- Fixed foot of a robot arm; it also houses the incoming cables. Datum: floor level on the slewing axis, x to the rear, mm.
- Floor: four M20 anchors on a 440 square; 12 mm dowels at x 170, y ±250.
- Slewing gearbox: 260 output flange, face at 154 height, nine M16 threads on a 196 circle, in threes 20° apart about 90°, 210° and 330° from x towards y; 6 mm locating pin at x -97, y 56. Its turning housing, radius 168, starts at 162. Screw heads 18 across, on a 308 circle, hang to 150.
- Cable tube: 70 diameter on the axis, its flange seated from below at 128, four M6 on an 88 circle. The gearbox's grease fills the space round the tube and has an M10x1 plug in the foot.
- Connector plate: 280 × 180, upright at x 368, centred at 101 height.
- Swinging stop lever: 24 mm pin at x 298, seat at 204. Stop corners lie 36 towards the axis and 34 to each side, taking 44 kN.
- A peg sweeps radius 195 to 227 above 208.
- Zero pin: 6 mm, drops from the turning part into the box roof at x 205, y 95.
- Floor plate: 424 across, seated from below at 11, six M5 on a 406 circle.
- Loads: 4.7 kN weight, 8 kN m tilt, 4.5 kN m twist.
- Oil mist, dust; 300 a year.

The tilt puts up to 8 kN m / 0.62 m = 13 kN on one anchor, when the arm points over a corner, so stiffness matters more than strength. Ductile iron, sand-cast round one core, gives a cone, four feet and a cable box in one piece; a weldment would need many fitted plates.

The top is 26 mm thick between the tube's seat and the gearbox face, and the M16 screws enter from below. Its boss is about 280 mm across, which clears the hanging screw heads by about 5 mm. A 4 mm recess centres the output flange. The greased bore round the tube is 76 mm, like the gearbox's own. At 100 mm, the tube's four M6 holes would break into it after 8 mm of metal, outside the tube's O-ring, and grease would creep down the threads into the cable room. At 76 mm they end blind, with 3 mm of iron between thread and grease, and the grease keeps a 3 mm gap round the tube.

Hollow ribs with walls of about 14 mm run to the front feet. The box has an 11 mm roof and side walls of 10 to 16 mm, and its front slopes to clear the turning housing by 5 mm. Its roof at 194 mm passes under the peg. The stop blocks stand outside the peg's sweep; 44 kN on a 42 × 33 mm root is 32 MPa of mean shear, and a rib crosses the roof beneath them. Only seats, feet, stop faces and holes are machined.

The model, in FreeCAD:

```python
"""Base."""

import math

import FreeCAD as App
import Part
from FreeCAD import Vector

STOCK = 3  # cast on wherever a face is machined
DRAFT = 1.5
LEAD = 0.8  # lead-in on every seat and spigot
PITCH = {3: 0.5, 4: 0.7, 5: 0.8, 6: 1, 8: 1.25, 10: 1.5, 12: 1.75, 16: 2}
CLEAR = {3: 3.4, 4: 4.5, 5: 5.5, 6: 6.6, 8: 9, 10: 11, 12: 13.5, 16: 17.5, 20: 22}
DOWEL, DOWEL_LENGTH = 6, 16  # clocks each output flange
PLUG, PLUG_PITCH, PLUG_LENGTH = 10, 1, 8  # DIN 906 M10x1 grease plugs
O_CORD, O_SQUEEZED, O_GROOVE = 3, 2.4, 4  # O-rings: cord, as squeezed, width of the groove


def polar(radius, angle, x=0, y=0):
    return x + radius * math.cos(math.radians(angle)), y + radius * math.sin(math.radians(angle))


def circle_of(pcd, count, start=0):
    return [polar(pcd / 2, start + 360 * k / count) for k in range(count)]


def groups_of(pcd, middles, spread):
    return [polar(pcd / 2, middle + off) for middle in middles for off in spread]


def corners_of(half_x, half_y, x=0, y=0):
    return [(x + a * half_x, y + b * half_y) for a, b in ((1, 1), (-1, 1), (-1, -1), (1, -1))]


# hollow cycloidal reducer, 1960 N m, 1:34.86, 336 x 103
J1_OUTPUT = 260  # diameter of the output flange, which is its pilot
J1_OUTPUT_AT = 91
J1_OUTPUT_SPOTS = {16: groups_of(196, (30, 150, 270), (-20, 0, 20))}  # screw size: places
J1_DOWEL = polar(112, 210)
J1_FACE_RING = 100  # bore of the O-ring between the output flange and its link
RECESS = 4  # an output flange's pilot in its link

J1_SEAL = 70  # bore
J1_SLEEVE_SPOTS, J1_SLEEVE_SCREW = circle_of(88, 4, 45), 6
BASE_HALF, BASE_CORNER = 270, 45
FOOT_HEIGHT, PLATE_TOP = 8, 29
BASE_PLATE = [(BASE_HALF, BASE_HALF, BASE_CORNER), (-BASE_HALF, BASE_HALF, BASE_CORNER), (-BASE_HALF, 192, 20), (-250, 150, 40)]  # the far half
FOOT = [(BASE_HALF, BASE_HALF, BASE_CORNER), (144, BASE_HALF), (172, 196, 20), (BASE_HALF, 196)]
ANCHOR, ANCHOR_HALF, ANCHOR_SEAT, ANCHOR_SPOT = 20, 220, 25, 44  # four M20 on a 440 square
FLOOR_DOWELS = [(170, 250), (170, -250)]  # 12 H7
BASE_TOP = 158
BASE_CONE = [(0, 20), (220, 20), (184, 76, 150), (174, 137, 7), (141, 138), (140, BASE_TOP + STOCK), (0, BASE_TOP + STOCK)]
BASE_CEILING = 128
BASE_ROOM = [(0, 0), (190, 0), (190, 36, 10), (168, 76, 100), (160, BASE_CEILING - STOCK, 16), (0, BASE_CEILING - STOCK)]
FOOT_RIB = [(130, 104, 116), (235, 72, 59), (334, 38, 27)]  # along the diagonal: radius, half width, height
FOOT_POCKET, RIB_WALL, RIB_ROOM_END = 31, 14, 252  # the ribs are hollow up to this radius
BOX_END, BOX_TOP = 368, 194
BOX_PLAN = [(110, 120), (205, 120, 30), (252, 147, 30), (BOX_END + STOCK, 147)]  # the far half
BOX_ROOM = [(100, 90), (208, 106, 20), (256, 131, 20), (BOX_END - 14, 131, 8)]
BOX_WALL = 11
BOX_FRONT = [(161, 137), (186, BOX_TOP)]  # the slope, which clears the turning housing and its screws by 5
BOX_RIB = (264, 16, 153)  # across the roof, under the stop blocks: x, thickness, underside
BOX_MIDDLE = 101
BOX_WINDOW = (232, 136)
PLATE_SCREWS = corners_of(130, 80) + [(0, 80), (0, -80)]
FLOOR_PLATE = 424
FLOOR_SCREWS = circle_of(406, 6, 30)
FLOOR_SEAT = 11
BASE_EARTH = polar(100, -30)  # in the ceiling, seen from below
BASE_POST = polar(110, 68)  # likewise: it carries the harness's clip
BASE_PLUG_Z, BASE_PLUG_Y = 142, -139
GREASE_BORE = 76  # round the cable tube; it leaves 3 beside the tube's M6 threads, which end blind
J1_ZERO = (205, 95)  # at zero a pin drops from the turning part into the roof of the box

J1_LEVER_HUB = 20  # radius
J1_LEVER_PIN = (24, 10, 22)  # journal, thread, length below the lever
J1_LEVER_BLOCK = (36, 34)  # the corner that stops it: ahead of the pivot, to the side
J1_PIVOT, J1_PIVOT_Z = 298, 204
PIVOT_BOSS = (22, 150)
STOP_BLOCK = (40, 34, 230)  # length, width, top
J1_SEAT = 245


def top(z, x=0, y=0):
    return App.Placement(Vector(x, y, z), App.Rotation())


def under(z, x=0, y=0):
    return App.Placement(Vector(x, y, z), App.Rotation(Vector(1, 0, 0), 180))


def near(y, x=0, z=0):
    return App.Placement(Vector(x, y, z), App.Rotation(Vector(1, 0, 0), 90))


def aft(x, y=0, z=0):
    return App.Placement(Vector(x, y, z), App.Rotation(Vector(0, 1, 0), Vector(0, 0, 1), Vector(1, 0, 0)))


def on(plane, spot=(0, 0), spin=0):
    """The plane moved to a spot on it and spun."""
    return plane * App.Placement(Vector(spot[0], spot[1], 0), App.Rotation(Vector(0, 0, 1), spin))


def mirrored(spots):
    """The same spots, seen from the other side."""
    return [(x, -y, *rest) for x, y, *rest in spots]


def both_halves(half):
    return half + mirrored(half)[::-1]


def outline(points, inset=0):
    """A wire from corners (x, y), or (x, y, radius) where a corner is rounded; inset: its distance inside them."""
    corners, ends, edges = [Vector(p[0], p[1], 0) for p in points], [], []
    area = sum(a.cross(b).z for a, b in zip(corners, corners[1:] + corners[:1]))
    for k, (corner, point) in enumerate(zip(corners, points)):
        back, ahead = (corners[k - 1] - corner).normalize(), (corners[(k + 1) % len(points)] - corner).normalize()
        half, inward = math.acos(max(-1, back.dot(ahead))) / 2, (back + ahead).normalize()
        shift = inset if ahead.cross(back).z * area > 0 else -inset  # a hollow corner moves the other way
        radius = point[2] - shift if len(point) > 2 and point[2] else 0
        corner = corner + inward * (shift / math.sin(half))
        leg = radius / math.tan(half)
        ends.append((corner + back * leg, corner + inward * (radius / math.sin(half) - radius) if radius else None, corner + ahead * leg))
    for k, (start, middle, end) in enumerate(ends):
        if middle is not None:
            edges.append(Part.Arc(start, middle, end).toShape())
        following = ends[(k + 1) % len(ends)][0]
        if (following - end).Length > 1e-6:
            edges.append(Part.makeLine(end, following))
    return Part.Wire(edges)


def oblong(length, width, radius=0, x=0, y=0):
    return [(*corner, radius) for corner in corners_of(length / 2, width / 2, x, y)]


def stadium(length, first, second):
    """Two circles on the x axis and their tangents."""
    angle = math.degrees(math.acos((first - second) / length))
    a, b, c, d = (Vector(*p, 0) for p in (polar(first, angle), polar(first, -angle), polar(second, -angle, length), polar(second, angle, length)))
    return Part.Wire([Part.Arc(a, Vector(-first, 0, 0), b).toShape(), Part.makeLine(b, c), Part.Arc(c, Vector(length + second, 0, 0), d).toShape(), Part.makeLine(d, a)])


def spun(plane, profile):
    """A profile of (radius, height) revolved about the plane's normal."""
    face = Part.Face(outline(profile).rotated(Vector(0, 0, 0), Vector(1, 0, 0), 90))
    return face.revolve(Vector(0, 0, 0), Vector(0, 0, 1), 360).transformed(plane.toMatrix())


def rounded(solid, radius, level):
    """Rounds the edges that lie at this height."""
    return solid.makeFillet(radius, [e for e in solid.Edges if abs(e.CenterOfMass.z - level) < 0.01])


def slab(plane, points, high, draft=0, edge=0, foot=0):
    """An outline raised from the plane, with draft, its top edge and its foot edge rounded."""
    if draft:
        upper = outline(points, high * math.tan(math.radians(draft))).translated(Vector(0, 0, high))
        solid = Part.makeLoft([outline(points), upper], True, True)
    else:
        solid = Part.Face(outline(points)).extrude(Vector(0, 0, high))
    for radius, level in ((edge, high), (foot, 0)):
        if radius:
            solid = rounded(solid, radius, level)
    return solid.transformed(plane.toMatrix())


def blend(shape, solid, radius, subtract=False, where=lambda point: True):
    """Joins the solid to the shape, or cuts it out, and rounds the seam."""
    blended = shape.cut(solid) if subtract else shape.fuse(solid).removeSplitter()
    old = Part.Compound([e for e in shape.Edges + solid.Edges if not e.Degenerated])
    seam = []
    for edge in blended.Edges:
        if edge.Degenerated:
            continue
        middle = edge.valueAt(edge.getParameterByLength(edge.Length / 2))
        if where(middle) and old.distToShape(Part.Vertex(middle))[0] > 0.01:
            seam.append(edge)
    return blended.makeFillet(radius, seam)


def holes(face, spots, d, depth, core=0, drilled=0, tip=0):
    """Drilled, reamed or tapped from a face; core: the drill, which goes on to the drilled depth; tip: the drill's."""
    wide, core, drilled = d / 2, (core or d) / 2, max(depth, drilled)
    profile = [(0, 0.01), (wide, 0.01), (wide, -depth)]
    if drilled > depth:
        profile += [(core, -depth), (core, -drilled)]
    point = core / math.tan(math.radians(tip / 2)) if tip else 0
    return [spun(on(face, spot), profile + [(0, -drilled - point)]) for spot in spots]


def bore(face, d, depth, lead=LEAD):
    """A round seat with a lead-in."""
    r = d / 2
    mouth = [(r + lead, 0.01), (r + lead, 0), (r, -lead)] if lead else [(r, 0.01)]
    return spun(face, [(0, 0.01), *mouth, (r, -depth), (0, -depth)])


def facing(face, d, high=STOCK + 1):
    """A round face, cleared to the given height."""
    return Part.makeCylinder(d / 2, high).transformed(face.toMatrix())


def patch(face, length, width, high=STOCK + 1, corner=10):
    """A square-cornered face or pocket, with the cutter's radius in its corners."""
    return slab(face, oblong(length, width, corner), high)


def groove(face, bore, depth=O_SQUEEZED):
    """Takes an O-ring of this bore in a flat face."""
    a, b = (bore + O_CORD - O_GROOVE) / 2, (bore + O_CORD + O_GROOVE) / 2
    return spun(face, [(a, -depth), (b, -depth), (b, 0.01), (a, 0.01)])


def taps(face, spots, size, depth):
    return holes(face, spots, size, depth, size - PITCH[size], depth + 3 * PITCH[size], 140)


def clears(face, spots, size, depth):
    return holes(face, spots, CLEAR[size], depth)


def dowels(face, spots, depth=DOWEL_LENGTH / 2, d=DOWEL):
    return holes(face, spots, d, depth, d - 0.2, depth + 2, 140)


def grease_port(face, depth):
    """A plug's thread and the way behind it."""
    return holes(face, [(0, 0)], PLUG, PLUG_LENGTH + 2, PLUG - PLUG_PITCH, depth)


def sleeve_ring_seat(face, seal):
    """For the O-ring round a cable sleeve, which the face of its flange squeezes."""
    return bore(face, seal + 2 * O_GROOVE, O_SQUEEZED, 0)


REAR_FACE = aft(BOX_END, 0, BOX_MIDDLE)
BASE_PLUG = near(BASE_PLUG_Y, 0, BASE_PLUG_Z)


def connector_box():
    (x0, z0), (x1, z1) = BOX_FRONT
    box = slab(top(FOOT_HEIGHT), both_halves(BOX_PLAN[:-1] + [(BOX_END + 30, BOX_PLAN[-1][1])]), BOX_TOP - FOOT_HEIGHT, 1.2, 6)
    front = slab(near(200), [(0, z0 - 6), (x0, z0 - 6), (x1 + 3, z1 + 6), (0, z1 + 6)], 400)
    box = blend(box, front, 5, subtract=True)
    return box.cut(slab(aft(BOX_END + STOCK), oblong(400, 600), 50))


def rib_section(angle, radius, half, high, low):
    across, along = Vector(*polar(1, angle + 90), 0), Vector(*polar(1, angle), 0)
    way = App.Placement(along * radius, App.Rotation(across, Vector(0, 0, 1), along))
    section = outline([(-half, low), (half, low), (half - high / 7, high, 6), (high / 7 - half, high, 6)])
    return section.transformed(way.toMatrix())


def base_skin():
    base = slab(top(FOOT_HEIGHT), both_halves(BASE_PLATE), PLATE_TOP - FOOT_HEIGHT, 2, 5)
    for x, y in corners_of(1, 1):  # foot pads
        base = base.fuse(slab(under(FOOT_HEIGHT), [(x * a, y * b, *r) for a, b, *r in FOOT], FOOT_HEIGHT + STOCK, 2))
    base = blend(base, spun(top(0), BASE_CONE), 16)
    for angle in (135, 225):  # ribs to the front feet, hollowed for the anchors
        base = blend(base, Part.makeLoft([rib_section(angle, *row, 14) for row in FOOT_RIB], True, False, False, 8), 10)
        pocket = on(top(ANCHOR_SEAT + STOCK - 1), polar(ANCHOR_HALF * math.sqrt(2), angle), angle)
        sections = [stadium(60, FOOT_POCKET + h / 8, FOOT_POCKET + h / 8 + 6).translated(Vector(0, 0, h)) for h in (0, 70)]
        base = base.cut(Part.makeLoft(sections, True, True).transformed(pocket.toMatrix()))
    base = blend(base, connector_box(), 10, where=lambda p: PLATE_TOP - 1 < p.z < BASE_CEILING + 2)
    length, width, high = STOP_BLOCK
    for side in (1, -1):
        block = oblong(length + 2, width + 2, 4, J1_PIVOT - J1_LEVER_BLOCK[0] + length / 2, side * (J1_LEVER_BLOCK[1] - STOCK + 1 + width / 2))
        base = base.fuse(slab(top(BOX_TOP - 2), block, high - BOX_TOP + 2, DRAFT, 2))
    hub_height = J1_PIVOT_Z + STOCK - BOX_TOP + 2
    hub = Part.makeCone(J1_LEVER_HUB, J1_LEVER_HUB - hub_height * math.tan(math.radians(5)), hub_height, Vector(J1_PIVOT, 0, BOX_TOP - 2))
    return base.fuse(hub)


def base_rooms():
    rooms = spun(top(0), BASE_ROOM)
    rooms = rooms.fuse(Part.makeCylinder(J1_SEAL / 2 - STOCK, BASE_TOP + 20 - 100, Vector(0, 0, 100)))
    for angle in (135, 225):
        (r0, half0, high0), (_, half1, high1) = FOOT_RIB[:2]
        sections = [rib_section(angle, r, half - RIB_WALL, high - RIB_WALL - 3, FLOOR_SEAT + RIB_WALL) for r, half, high in ((r0, half0, high0), (RIB_ROOM_END, half1 - 6, high1 - 6))]
        rooms = rooms.fuse(Part.makeLoft(sections, True))
    box = slab(top(FOOT_HEIGHT + BOX_WALL + 2), both_halves(BOX_ROOM), BOX_TOP - FOOT_HEIGHT - 2 * BOX_WALL - 2, 0, 6, 6)
    (x0, z0), (x1, z1) = BOX_FRONT
    rooms = rooms.fuse(box.cut(slab(near(200), [(0, z0 - 20), (x0 + 8, z0 - 20), (x1 + 18, z1 + 6), (0, z1 + 6)], 400)))
    rooms = rooms.fuse(slab(aft(BOX_END - 30, 0, BOX_MIDDLE), oblong(*BOX_WINDOW, 14), 50))
    radius, low = PIVOT_BOSS
    boss = rounded(Part.makeCylinder(radius, BOX_TOP - low, Vector(J1_PIVOT, 0, low)), 4, low)
    rooms = rooms.cut([boss, slab(under(BASE_TOP, 0, BASE_PLUG_Y - 16), oblong(40, 50, 8), 46)])  # metal round the lever's pin and the grease plug
    post = rounded(Part.makeCylinder(9, FLOOR_SEAT + 18, Vector(math.hypot(*FLOOR_SCREWS[0]), 0, 0)), 3, FLOOR_SEAT + 18)
    rooms = rooms.cut([post.rotated(Vector(0, 0, 0), Vector(0, 0, 1), angle) for angle in range(30, 360, 60)])  # and over the floor plate's threads
    x, thick, low = BOX_RIB
    rooms = rooms.cut(slab(under(BOX_TOP, x + thick / 2), oblong(thick, 2 * BOX_PLAN[-1][1]), BOX_TOP - low, 0, 4))
    return rooms.removeSplitter()


def base_features():
    """What is machined: faces, then seats, then holes."""
    anchors = corners_of(ANCHOR_HALF, ANCHOR_HALF)
    pin, pin_screw, seated = J1_LEVER_PIN
    output = top(J1_SEAT - J1_OUTPUT_AT)
    faces = [
        *(patch(under(0, x, y), 140, 100) for x, y in corners_of(207, 233)),
        facing(under(BASE_CEILING), 240),
        facing(top(BASE_TOP), 296),
        *(facing(top(ANCHOR_SEAT, x, y), ANCHOR_SPOT, 8) for x, y in anchors),
        patch(top(J1_PIVOT_Z, J1_PIVOT - 12), 84, 2 * J1_LEVER_BLOCK[1], STOP_BLOCK[2] - J1_PIVOT_Z + 1),
        patch(REAR_FACE, 320, 216),
        facing(BASE_PLUG, 26, 44),
    ]
    seats = [
        bore(under(FOOT_HEIGHT), FLOOR_PLATE + 4, FLOOR_SEAT - FOOT_HEIGHT, 0),
        sleeve_ring_seat(under(BASE_CEILING), J1_SEAL),
        bore(top(BASE_TOP), J1_OUTPUT, RECESS),
        bore(top(BASE_TOP - RECESS), GREASE_BORE, 18, 0),
        bore(top(BASE_TOP - RECESS - 18), J1_SEAL, 9, 0),
        bore(top(J1_PIVOT_Z, J1_PIVOT), pin, seated),
    ]
    drillings = [
        *clears(under(0), anchors, ANCHOR, ANCHOR_SEAT + STOCK + 1),
        *dowels(under(0), FLOOR_DOWELS, 16, 12),
        *taps(under(FLOOR_SEAT), FLOOR_SCREWS, 5, 9),
        *taps(under(BASE_CEILING), J1_SLEEVE_SPOTS, J1_SLEEVE_SCREW, 12),
        *taps(under(BASE_CEILING), [BASE_EARTH, BASE_POST], 5, 9),
        groove(output, J1_FACE_RING),
        *dowels(output, mirrored([J1_DOWEL])),
        *taps(top(J1_PIVOT_Z - seated), [(J1_PIVOT, 0)], pin_screw, 19),
        *taps(REAR_FACE, PLATE_SCREWS, 5, 9),
        *grease_port(BASE_PLUG, -BASE_PLUG_Y - 34),
        *dowels(top(BOX_TOP), [J1_ZERO], 5),
    ]
    for size, spots in J1_OUTPUT_SPOTS.items():
        drillings += clears(output, mirrored(spots), size, J1_OUTPUT_AT and J1_SEAT - BASE_CEILING - J1_OUTPUT_AT + STOCK)
    return faces, seats, drillings


def make_base():
    base = base_skin().cut(base_rooms())
    for tools in base_features():
        base = base.cut(tools)
    return base


result = make_base()
Part.show(result)
```
